A toy air launcher stores each shot in a spring, and this catch holds the piston until the spring is full. x rearward and z up from the wrist axis; mm.
- Pivot: a 2 mm steel pin at x 61, z 24.3, in a slot 5.4 wide. Under the cover, the slot's cheeks start at x 57.4; ahead of them the room is 9.8 wide.
- Piston: a tooth with its rear face at x 83.4, top z 21.3, leaning rearward by 0.35 over its 2.1 height. Its front is a ramp, from z 18.9 at x 79.2 up to the top at x 82.5. It pulls rearward with up to 14 N.
- Crosshead: top edge z 21, rear edge at x 57.5 at rest. It moves rearward underneath, and has to release the piston after 18.3.
- When the piston returns, the tooth must click back in without help.
- Closing spring: 4.4 outside, 3.7 inside, 8 long, pushing down at x 72 from z 31.6.
- Cover above: underside z 26.4, top z 28, open over the slot.
- Tens of thousands of shots, greased. 50,000 pieces a year.

Releasing 14 N by sliding one face off another wants a slippery, tough plastic, so this is acetal. It is a flat lever, 5 mm wide, moulded with the parting on its middle plane.

The hook reaches down to z 19.5 and overlaps the tooth by 1.8 mm. Its face leans like the tooth's, which aims the pull almost at the pivot. It stands 1.2 mm behind the resting tooth, which gives it room to drop.

A ramp under the lever does the release. At 18.3 mm of travel the crosshead's edge stands about 1.45 mm above the ramp's resting place, 14.8 mm from the pivot. The ramp also shifts rearward as the lever turns, so a turn of 5.2° makes way for the edge. At the hook's tip, 23.4 mm out, that is 2.1 mm, enough to clear 1.8.

A 3.2 mm peg centres the spring. With the piston away, the spring would swing the hook too low for the returning tooth to lift it. Two ears on the tail therefore come up against the cover and hold the lever level.

CAD program (CadQuery, mm):

```python
"""Sear. The crosshead meets the ramp underneath at the end of the pull, and lifts the hook out of the piston's tooth.
With the piston away, the ears on its tail hold it level, so that the tooth's ramp can lift it again."""

import math
import cadquery as cq

FINE = 0.6
TRIP_AT = 18.3
CROSSHEAD_X = (54, 56, 57.5)
CROSSHEAD_Z = (-1, 21)
SEAR_PIVOT, SEAR_W, SEAR_SPRING, CATCH_X, HOOK_PLAY = (61, 24.3), 5, (72, 23.6), 83.4, 1.2
SEAR_EAR_L, SEAR_EAR_Y = 2.8, 4.6  # the ears on its tail stop it under the housing cover
LID_Z = (16.3, 26.4, 28)
SPRING_PEG_D = 3.2


def outline(y, corners, inset=0):
    """A closed outline at y through anticlockwise corners (x, z) or (x, z, radius), moved inward by inset."""
    points, turns = [cq.Vector(c[0], c[1], 0) for c in corners], []
    for k, point in enumerate(points):
        into, out = (point - points[k - 1]).normalized(), (points[(k + 1) % len(points)] - point).normalized()
        turn = math.atan2(into.cross(out).z, into.dot(out))
        inward = cq.Vector(0, 0, 1).cross(into + out).normalized()
        point = point + inward * (inset / math.cos(turn / 2))
        if len(corners[k]) > 2:
            radius = corners[k][2] - math.copysign(1, turn) * inset
            reach, bulge = radius * math.tan(abs(turn) / 2), radius * (1 / math.cos(turn / 2) - 1)
            places = [point - into * reach, point + inward * math.copysign(bulge, turn), point + out * reach]
        else:
            places = [point]
        turns.append([(p.x, p.y) for p in places])
    path = cq.Workplane("XZ", origin=(0, y, 0)).moveTo(*turns[0][-1])
    for here in turns[1:] + turns[:1]:
        path = path.lineTo(*here[0])
        if len(here) == 3:
            path = path.threePointArc(here[1], here[2])
    return path.close().val()


def pad_both(corners, width, draft):
    """A pad that narrows to both sides of the parting."""
    inset = width / 2 * math.tan(math.radians(draft))
    near, far = [
        cq.Solid.makeLoft([outline(0, corners), outline(y, corners, inset)], True)
        for y in (-width / 2, width / 2)
    ]
    return cq.Workplane(obj=near).union(cq.Workplane(obj=far))


tail, trip, hook = CROSSHEAD_X[0], CROSSHEAD_X[2] + TRIP_AT, CATCH_X + HOOK_PLAY
(x, seat), pivot = SEAR_SPRING, SEAR_PIVOT[0]
under = CROSSHEAD_Z[1] + 0.5
profile = [(tail, under + 1, 1), (pivot - 1, under), (trip - 5.4, under), (trip + 0.7, 19.3), (trip + 1.6, 19.3), (trip + 1.9, under + 0.1), (hook + 0.1, under + 0.1), (hook - 0.25, 19.5),
           (hook + 0.9, 19.5), (hook + 2.8, 21.6), (hook + 2.8, seat - 0.8), (hook, seat), (pivot + 5.5, seat), (pivot + 3.5, LID_Z[2], 1), (tail, LID_Z[2], 1.5)]

ears = (
    cq.Workplane("XY")
    .box(SEAR_EAR_L - 0.3, 2 * SEAR_EAR_Y, LID_Z[1] - seat - 0.6, centered=(False, True, False))
    .translate((tail + 0.3, 0, seat + 0.6))
)
peg = (
    cq.Workplane("XZ", origin=(x, 0, 0))
    .polyline([(0, seat - 0.5), (SPRING_PEG_D / 2, seat - 0.5), (SPRING_PEG_D / 2 - 0.2, seat + 2), (0, seat + 2)])
    .close()
    .revolve(360, (0, 0, 0), (0, 1, 0))
)
pivot_hole = cq.Solid.makeCone(
    2.25 / 2,
    2.25 / 2 - SEAR_W * math.tan(math.radians(FINE)),
    SEAR_W,
    cq.Vector(pivot, -SEAR_W / 2, SEAR_PIVOT[1]),
    cq.Vector(0, 1, 0),
)

sear = pad_both(profile, SEAR_W, FINE).union(ears).union(peg).cut(cq.Workplane(obj=pivot_hole))

result = sear
```
